- Presses one page of an open book flat against a leaning board, and swivels aside to free the book.
- Datum: its pivot axis, at the front face of a ledge. The board's face is 29 mm behind.
- Pivot: a 5.1 mm spigot with a 9 mm cap. The cap stands 1.3 mm off a washer, whose face is 0.2 mm behind the ledge's. Two disc springs, 10 mm across and 1.1 mm high together when free, lie behind the arm and should be squeezed by 0.4 mm.
- It should bear about 110 mm from the pivot, with 0.5 to 3 N on anything from the bare board to 25 mm of pages.
- A finger lifts it to 50 mm off the board, with 5 N at most and no lasting set.
- Its twin's pivot is 228 mm away; both park inward along the ledge without crossing.
- Paper must not be marked. 20,000 a year.

The disc springs leave 0.6 mm for the arm, so it can be its own leaf spring. I use hard spring steel strip, 0.61 mm thick, with the stem blanked 7 mm wide. Over 106 mm that gives 0.069 N/mm.

The shape drawn is the arm resting on 25 mm of pages. It is formed 25 degrees further in, so its heel would lie 12 mm behind the board's face. It then presses the bare board with 0.8 N and the stack with 2.5 N. At 50 mm it takes 4.3 N and about 1,040 MPa, which hard strip should bear.

The stem bows outward and returns through two knees, so only the heel touches. The last 4 mm turn up at 40 degrees, keeping the cut end 1.5 mm off a 25 mm stack. On a thin booklet the arm leans further in: from the stack down to the bare board its tip turns by 1.5 × 25 / 106 = 0.35 rad, or 20 degrees. A toe of 3 mm at 20 degrees would then lie flat, and its cut end could touch the paper and mark it; this one still slopes 20 degrees, and its cut end clears by 0.6 mm even on the bare board. The reach of 113.6 mm stays under half the pivot distance, 114 mm, so parked arms do not cross.

The 11 mm eye gives the spring's rim a flat seat. Blanking and forming suit the strip, with bend radii of 2.5 mm or more against cracking. Blanking leaves sharp side edges, though, which the heel drags over the page as the arm swivels. So the blanks are tumbled before forming, which rounds these edges by at least 0.1 mm. The model leaves out this small rounding.

The part in FreeCAD (millimetres):

```python
"""Page arm. A leaf spring, bowed as it sits on the book.

The origin is on the pivot axis at the back of the eye, 0.5 mm in front of the ledge's face; Z points away from the board.
"""

import math

import FreeCAD as App
import Part
from FreeCAD import Vector

ARM_W, ARM_T = 7, 0.61  # the blank is tumbled, to round its side edges by at least 0.1 (not drawn)
EYE_D, EYE_BORE, NECK_R = 11, 5.5, 2  # the eye is a flat seat for a disc spring's rim
TOE, TOE_R = (4, 40), 1  # the cut end turns up, so that a smooth heel bears on page and board
ARM_LEGS = [(22, 0), (53, 20), (25, -15), (22.35, -50), TOE]  # length and slope, from the eye to the tip
ARM_RADII = [95, 3, 3, 2.5]  # inside the bow, the two knees and the heel


def along(slope):
    return Vector(math.cos(slope), 0, math.sin(slope))


def across(slope):
    return Vector(-math.sin(slope), 0, math.cos(slope))


point = Vector(0, -ARM_W / 2, ARM_T / 2)
path = [(point, 0)]  # points and slopes at mid-thickness: the ends, and three points on each bend
used = 0  # length of the leg that the bend before it takes up
for (length, slope), (_, next_slope), radius in zip(ARM_LEGS, ARM_LEGS[1:], ARM_RADII):
    a, b = math.radians(slope), math.radians(next_slope)
    turn = math.copysign(radius + ARM_T / 2, b - a)  # positive where the arm bends up
    setback = turn * math.tan((b - a) / 2)
    centre = point + along(a) * (length - used - setback) + across(a) * turn
    path += [(centre - across(s) * turn, s) for s in (a, (a + b) / 2, b)]
    point = path[-1][0]
    used = setback
toe_slope = math.radians(TOE[1])
path.append((point + along(toe_slope) * (TOE[0] - used), toe_slope))

lower = [p - across(s) * (ARM_T / 2) for p, s in path]
upper = [p + across(s) * (ARM_T / 2) for p, s in reversed(path)]
edges = []  # out along the lower side, back along the upper one
for side, corner in ((lower, upper[0]), (upper, lower[0])):
    for i in range(0, len(side) - 1, 3):
        edges.append(Part.LineSegment(side[i], side[i + 1]).toShape())
        if i + 3 < len(side):
            edges.append(Part.Arc(side[i + 1], side[i + 2], side[i + 3]).toShape())
    edges.append(Part.LineSegment(side[-1], corner).toShape())
profile = Part.Face(Part.Wire(edges))

arm = profile.extrude(Vector(0, ARM_W, 0))
tip = max(arm.Faces, key=lambda f: f.CenterOfMass.x)
arm = arm.makeFillet(TOE_R, [e for e in tip.Edges if e.Length < ARM_W / 2])

eye = Part.makeCylinder(EYE_D / 2, ARM_T)
eye = eye.rotated(Vector(0, 0, 0), Vector(0, 0, 1), 30)  # buries the seam in the arm
arm = arm.fuse(eye).removeSplitter()
neck = [
    e
    for e in arm.Edges
    if abs(e.tangentAt(e.FirstParameter).z) > 0.999
    and 0 < e.CenterOfMass.x < EYE_D / 2
    and abs(e.CenterOfMass.y) > ARM_W / 4
]
arm = arm.makeFillet(NECK_R, neck)
arm = arm.cut(Part.makeCylinder(EYE_BORE / 2, ARM_T))

result = arm
Part.show(result)
```
